- Job: stiffen the 2 mm steel cover of a parking barrier's housing where vehicles drive over it.
- Datum: the highest point of the cover's underside. The beam runs left to right through it.
- Underside: a dome of 2,398 mm radius. Beyond about 135 mm to each side it slopes away at 27 degrees.
- Beads about 10 mm wide, pressed outward, cross the beam's line at 53.5 and 78 mm on both sides.
- Support: a square steel post, 15 mm wide, 24 mm left of the datum, with its top 12.1 mm below it. The post stays on the base when the cover is lifted off.
- Room: 145 mm to each side.
- Load: a van's wheel of 15 kN is shared with like supports 54 mm in front and behind, so about 5 kN.
- Wet and salty. 20,000 a year.

Only 12 mm of height is free between dome and post, so the beam has to work together with the cover. It is a channel of 2 mm S235 that opens upward. Welded under the dome, it makes a closed box with the cover's sheet as its top.

The channel is 20 mm wide, so its flanges stand 0.5 mm outside the post's walls. The flanges are cut to the dome's curve with a 0.1 mm gap, which lets the welds pull it tight. They run straight under the beads. The web stops 0.1 mm above the post, which leaves room for paint.

At 282 mm long, the beam reaches onto the sloping edge at both ends. From the post's right face to the beam's end, 157.5 mm is the longest free length.

A progressive die blanks and bends it, with inner radii of one sheet thickness. It is powder-coated after welding. The powder doesn't reach far into the closed box, whose ends are open by only about 16 x 4 mm, so with powder alone its inside would rust in the wet and salt. Cavity wax is therefore sprayed in from both ends after the coat is baked. The cover's slope stands in the way of a straight lance, so a flexible one of 3 mm is led in along the slope as far as the middle, and sprays all round while it is drawn back.

CAD program (CadQuery, mm):

```python
"""Middle beam. The origin lies in the underside of its web, 12 mm below the top of the dome's underside.

The cover's own figures count from the ground under the middle of the barrier's pivot axis.
"""

import math
import cadquery as cq


def sin(angle):
    return math.sin(math.radians(angle))


def cos(angle):
    return math.cos(math.radians(angle))


def tan(angle):
    return math.tan(math.radians(angle))


COVER_T = 2
COVER_TOP = 77
CROWN_R = 2400
CROWN_Y = -88
BEVEL, BEVEL_Z, BROW_R = 27, 78, 12
BEVEL_TOP, BEVEL_BOW = [(131, 1), (125, -126)], 900  # the side of the bevel above the beam's end
BEAM_T, BEAM_W, BEAM_Z, BEAM_GAP, BEAM_L = 2, 20, 63, 0.1, 282  # under the crown, takes a third of a wheel's load; its open ends let in a 3 mm lance for cavity wax


def bow_centre(a, b, radius):
    """The centre of the arc from a to b that bulges to the right of the cover."""
    chord = math.dist(a, b)
    depth = math.sqrt(radius**2 - (chord / 2) ** 2)
    return (
        (a[0] + b[0]) / 2 - depth * (a[1] - b[1]) / chord,
        (a[1] + b[1]) / 2 + depth * (a[0] - b[0]) / chord,
    )


def roof(x, y):
    """The height of the cover's inside above the beam's foot: crown and bevel, with the brow as a ball that rolls along both."""
    x = abs(x)
    centre_x, centre_y = bow_centre(*BEVEL_TOP, BEVEL_BOW)
    dx, dy = x - centre_x, y + CROWN_Y - centre_y
    reach = math.hypot(dx, dy)
    ball = BROW_R - COVER_T
    heights = []
    for step in range(20 * BEVEL + 1):
        angle = step / 20
        back = ball * sin(angle)
        ball_x, ball_y = x - back * dx / reach, y - back * dy / reach
        crown = COVER_TOP - CROWN_R + math.sqrt((CROWN_R - BROW_R) ** 2 - ball_x**2 - ball_y**2)
        bevel = BEVEL_Z - BROW_R / cos(BEVEL) - (reach - back - BEVEL_BOW) * tan(BEVEL)
        heights.append(min(crown, bevel) + ball * cos(angle))
    return max(heights) - BEAM_Z - BEAM_GAP


def channel_web(length):
    """The web and bends of a channel along X, which opens upward."""
    trough = (
        cq.Workplane("XY", origin=(0, 0, BEAM_T))
        .box(length, BEAM_W - 2 * BEAM_T, BEAM_W, centered=(True, True, False))
        .edges("|X and <Z")
        .fillet(BEAM_T)
    )
    return (
        cq.Workplane("XY")
        .box(length, BEAM_W, 2 * BEAM_T + BEAM_T / 2, centered=(True, True, False))
        .edges("|X and <Z")
        .fillet(2 * BEAM_T)
        .cut(trough)
    )


mid, half, tangent, end = BEAM_T / 2, (BEAM_W - BEAM_T) / 2, 2 * BEAM_T, BEAM_L / 2

channel = channel_web(BEAM_L)
for y in (-half, half):
    top = [
        (x, min(roof(x, y - mid), roof(x, y + mid)))
        for x in (end * sin(angle) for angle in range(-90, 91, 6))
    ]
    flange = (
        cq.Workplane("XZ", origin=(0, y, 0))
        .moveTo(-end, tangent)
        .lineTo(*top[0])
        .spline(top[1:], includeCurrent=True)
        .lineTo(end, tangent)
        .close()
        .extrude(mid, both=True)
    )
    channel = channel.union(flange)

result = channel
```
